This terminal joins a house cable to a lower contact of a meter socket, 200 A. Datum: the contact's M6 bolt and the face of the moulding behind it. The terminal runs outward at 45 degrees to the upright contact, left or right. Centred 31 mm from the bolt, the moulding has a recess 30.6 wide and 16.5 deep to hold it against turning. Its face ends 12.1 mm above the bolt, at a step 9 high that the terminal must clear. The contact's base, 15 x 20, is keyed by two 3 mm pegs, 7 mm either side of the bolt. Stiff cable, 3.7 to 17.3 across, is laid in from the front under a sliding cap 17.6 wide, with two hooks a side, 1.8 deep and sloped 25 degrees. The cap's screw presses with 10 kN at 28 N m. A jumper clip needs a flat tab, 10 to 20 wide and 4 to 6 thick, 10 mm clear of the meter's flange, whose edge is 37 from the bolt. Yearly: 120,000.

Seat, grooves, tang and jumper tab all show in one side view, so a single 6061-T6 extrusion, sawn 33 mm long, contains them. Milling then narrows the tang to 25 mm and the tab to 18, and the piece is tinned.

The open seat is 18 mm wide between 6 mm walls, 4.2 at the grooves. Each wall pulls 5 kN: 5,000 / (4.2 x 33) = 36 MPa on average. Bending comes on top, and I estimate 110 to 170 MPa in the 10 mm floor, at the limit of 165, so this needs a test.

The tang is 4 mm thick, 2 A/mm². It leaves the body 16 mm above its underside, so the body sinks into the recess, which takes the screw's torque. Four peg holes, in two pairs at 45 degrees, let one piece serve left and right. The tang's end corners are both cut back 7 mm, so that either passes 12.0 mm from the bolt, just 0.1 short of the step.

The tab is 5 mm thick. Its inner face stands 49.5 mm from the bolt, 12.5 outside the flange.

The model, in FreeCAD:

```python
"""Load lug.

The origin is the bottom of the cable seat; x runs outward and z to the front.
The contact's bolt is at x = -31, the moulding's face at z = 6.
"""

from math import cos, radians, sin, tan

import FreeCAD as App
import Part
from FreeCAD import Vector

PLAY = 0.3  # between pieces that slide or drop into each other
M6_CLEAR = 6.6
SPLAY = 45  # of the load lugs
PEG_Y = 7
PEG_HOLE = (3.1, 1.5)
LUG_W = 30
LUG_BORE = 18
LUG_H = 32
HOOK_Z, HOOK_W, HOOK_H, HOOK_ANGLE, HOOK_PLAY = (21, 28), 1.8, 3, 25, 0.2  # two hooks a side
TANG_REACH, TANG_END, TANG_CHAMFER = 31, 11.5, 7
TANG_ROOT = 4.5  # the cutter's run-out
TANG_Z, LOAD_FLOOR = 6, 10
LOAD_L = 33  # an extrusion is sawn half as long as it is wide, at least
LOAD_HORN_W, LOAD_HORN_X, LOAD_HORN_Z = 18, 23.5, (27, 51)  # it stands off the lug, clear of screw and meter
BAR_W = 25
BAR_T = 4
HORN_T = 5
DRILL_POINT = 0.3  # of the diameter


def rounded_face(corners):
    """The face inside a closed outline, given as (point, radius) for each corner."""
    bends = []
    for i, (p, r) in enumerate(corners):
        back = (corners[i - 1][0] - p).normalize()
        ahead = (corners[(i + 1) % len(corners)][0] - p).normalize()
        half = back.getAngle(ahead) / 2
        reach = r / tan(half)
        middle = p + (back + ahead).normalize() * (r / sin(half) - r)
        bends.append((p + back * reach, middle, p + ahead * reach, r))
    edges = []
    for i, (start, middle, end, r) in enumerate(bends):
        if r > 0:
            edges.append(Part.Arc(start, middle, end).toShape())
        following = bends[(i + 1) % len(bends)][0]
        if end.distanceToPoint(following) > 1e-6:
            edges.append(Part.LineSegment(end, following).toShape())
    return Part.Face(Part.Wire(edges))


def blind_hole(d, depth):
    point = DRILL_POINT * d
    hole = Part.makeCylinder(d / 2, depth, Vector(0, 0, -depth))
    return hole.fuse(Part.makeCone(0, d / 2, point, Vector(0, 0, -depth - point)))


def hooks(x, height):
    """The outline, going up a face at x, of the slanted hooks by which cap and lug hold each other."""
    rise = [(at - LUG_BORE / 2) * tan(radians(HOOK_ANGLE)) for at in (x, x + HOOK_W)]
    return [p for z in HOOK_Z for p in ((x, z - height), (x + HOOK_W, z - height), (x + HOOK_W, z + rise[1]), (x, z + rise[0]))]


def cable_way():
    """The round seat and the hooked grooves of a lug."""
    r = LUG_BORE / 2
    half = [((r, 0), r)]
    half += [((x, z), 0.5 if x > r + 1 else 0) for x, z in hooks(r, HOOK_H + 2 * HOOK_PLAY)]
    half += [((r, LUG_H), 0)]
    return half[::-1] + [((-x, z), radius) for (x, z), radius in half]


def load_lug_section():
    x, tip, (under, top), inner = LUG_W / 2, -TANG_REACH - TANG_END, LOAD_HORN_Z, LOAD_HORN_X - HORN_T
    corners = [((x, under), 0.5), ((LOAD_HORN_X, under), 4), ((LOAD_HORN_X, top), 2), ((inner, top), 2), ((inner, LUG_H), 2),
               *cable_way(), ((-x, LUG_H), 1.5),
               ((-x, TANG_Z + BAR_T), 1), ((tip, TANG_Z + BAR_T), 0.5), ((tip, TANG_Z), 0.5), ((-x, TANG_Z), 0.5),
               ((-x, -LOAD_FLOOR), 2), ((x, -LOAD_FLOOR), 2)]
    return rounded_face([(Vector(px, -LOAD_L / 2, pz), r) for (px, pz), r in corners])


tip, side = -TANG_REACH - TANG_END, BAR_W / 2
lug = load_lug_section().extrude(Vector(0, LOAD_L, 0))

# the tang's corners and flanks, and the bypass horn's flanks
root, horn_root = -LUG_W / 2 - PLAY, LUG_W / 2 + PLAY
tang_flank = rounded_face([
    (Vector(tip, side - TANG_CHAMFER, 0), 0),
    (Vector(tip + TANG_CHAMFER, side, 0), 0),
    (Vector(root, side, 0), TANG_ROOT),
    (Vector(root, LOAD_L, 0), 0),
    (Vector(tip, LOAD_L, 0), 0),
])
horn_flank = rounded_face([
    (Vector(horn_root, LOAD_HORN_W / 2, 0), TANG_ROOT),
    (Vector(LUG_W, LOAD_HORN_W / 2, 0), 0),
    (Vector(LUG_W, LOAD_L, 0), 0),
    (Vector(horn_root, LOAD_L, 0), 0),
])
for face in (tang_flank, horn_flank):
    flank = face.extrude(Vector(0, 0, LOAD_HORN_Z[1]))
    lug = lug.cut(flank).cut(flank.mirror(Vector(0, 0, 0), Vector(0, 1, 0)))

lug = lug.cut(Part.makeCylinder(M6_CLEAR / 2, BAR_T, Vector(-TANG_REACH, 0, TANG_Z)))
for i in range(4):  # one pair for a left jaw, one for a right
    angle = radians(SPLAY + 90 * i)
    at = Vector(-TANG_REACH + PEG_Y * cos(angle), PEG_Y * sin(angle), TANG_Z + BAR_T)
    lug = lug.cut(blind_hole(*PEG_HOLE).translated(at))

result = lug.removeSplitter()
Part.show(result)
```
